Design the terminal on which the customer's lead plugs, two per battery, a million a year. Datum: the post's axis and its shoulder; +y runs along the battery.

- Post: a 3 mm tip, 1.4 mm high, stands on the shoulder. 
- Receptacle: for a 6.35 x 0.8 mm tab to IEC 61210 with about 8 mm of usable length. It comes from +y and pushes toward the post. It needs 3 mm free between blade and cover.
- Cover: its top is 2.2 mm above the shoulder. The well round the post reaches from y = -5.9 to 7.7 mm and is 12 mm wide. Ribs in it support the terminal at shoulder height from y = 3.9 mm, and step up by 1.4 mm; the step's face leans back from y = 6.35 to 6.4 mm.
- Epoxy fills the well to 2.1 mm.
- Nothing may stand higher than 9.2 mm.

Plugging takes 80 N, the standard's overload 96 N. Current is 20 A, or 70 A for 5 s.

The receptacle's direction and the low ceiling give a Z: a foot on the post, an upright, and a blade pointing to +y. Hard-rolled C260 brass, 0.8 mm thick, is stamped in a progressive die and tinned for solder and contact.

The upright is the weak place. Where it leaves the epoxy, the push acts on a lever of 4.06 mm. Made 8 mm wide, it sees 381 MPa at 80 N and 457 MPa at 96 N, against a yield of 460 MPa. At blade width even 80 N would bend it. The overload has no real margin and needs a test.

The blade's underside starts 3.6 mm above the cover. The blade rises by 8°, and its top reaches 7.7 mm over the shoulder. It has a 10° lead-in on both faces and a detent hole, beside which 3.7 mm² remain for the current.

The 3.2 mm eye drops over the tip. The upright stands 0.3 mm from the top of the ribs' step. With the play in the eye, the terminal can still turn by about 6°, so the ribs place it only roughly: the soldering fixture must hold it square.

The part in CadQuery (millimetres):

```python
"""Tab. The origin lies under the eyelet."""

import math

import cadquery as cq

TAB_W, TAB_T, TAB_R, TAB_CORNER, NOSE_R = 6.35, 0.8, 0.8, 1, 1.5
TAB_RISE, BLADE_L, BLADE_ANGLE = 5.8, 9, 8
BEVEL_L, BEVEL_ANGLE = 1.3, 10
DETENT_W, DETENT_L, DETENT_AT = 1.7, 2.6, 4.2
STEM_W, STEM_H = 8, 3.9  # foot and upright are wider than the blade, up to a shoulder
STEM_STEP = (STEM_W - TAB_W) / 2
TAB_FOOT, EYE_D = 5.7, 3.2
ALONG = cq.Vector(0, math.cos(math.radians(BLADE_ANGLE)), math.sin(math.radians(BLADE_ANGLE)))
ACROSS = cq.Vector(0, -ALONG.z, ALONG.y)
KNEE = cq.Vector(0, TAB_FOOT, TAB_T / 2 + TAB_RISE)
TIP = KNEE + ALONG * BLADE_L

# sharp corners of the bent strip, at the foot and at the knee
mitre = TAB_T / 2 * math.tan(math.radians(90 - BLADE_ANGLE) / 2)
foot_in = cq.Vector(0, TAB_FOOT - TAB_T / 2, TAB_T)
foot_out = cq.Vector(0, TAB_FOOT + TAB_T / 2, 0)
knee_in = KNEE + cq.Vector(0, TAB_T / 2, -mitre)
knee_out = KNEE + cq.Vector(0, -TAB_T / 2, mitre)
tip_low = TIP - ACROSS * (TAB_T / 2)
tip_high = TIP + ACROSS * (TAB_T / 2)
outline = [
    cq.Vector(0, -STEM_W / 2, 0), foot_out, knee_in, tip_low,
    tip_high, knee_out, foot_in, cq.Vector(0, -STEM_W / 2, TAB_T),
]

near = cq.selectors.NearestToPointSelector
tab = (
    cq.Workplane("YZ")
    .polyline([(p.y, p.z) for p in outline])
    .close()
    .extrude(STEM_W / 2, both=True)
)
tab = tab.edges(near(foot_in.toTuple()) + near(knee_in.toTuple())).fillet(TAB_R)
tab = tab.edges(near(foot_out.toTuple()) + near(knee_out.toTuple())).fillet(TAB_R + TAB_T)

# narrowed to the blade above the shoulder
shoulder = (
    cq.Workplane("XZ")
    .polyline([
        (STEM_W / 2, STEM_H),
        (STEM_W / 2, 2 * TAB_RISE),
        (TAB_W / 2, 2 * TAB_RISE),
        (TAB_W / 2, STEM_H + STEM_STEP),
    ])
    .close()
    .extrude(TAB_FOOT + BLADE_L, both=True)
)
tab = tab.cut(shoulder).cut(shoulder.mirror("YZ"))

tab = tab.faces("<Y").edges("|Z").chamfer(TAB_CORNER)
tab = tab.faces(">Y").edges("not |X").fillet(NOSE_R)
tab = tab.cut(cq.Workplane("XY").circle(EYE_D / 2).extrude(TAB_T))

# side view of the blade, x along it from the tip
blade = cq.Workplane(cq.Plane(origin=TIP, xDir=ALONG, normal=(1, 0, 0)))
tab = tab.cut(
    blade.center(-DETENT_AT, 0).rect(DETENT_L, 2 * TAB_T).extrude(DETENT_W / 2, both=True)
)
for side in (-1, 1):  # the lead-in, on both faces
    tab = tab.cut(
        blade.transformed(
            rotate=(0, 0, -side * BEVEL_ANGLE), offset=(-BEVEL_L, side * TAB_T / 2, 0)
        )
        .center(0, side * TAB_T / 2)
        .rect(4 * BEVEL_L, TAB_T)
        .extrude(TAB_W, both=True)
    )

result = tab
```
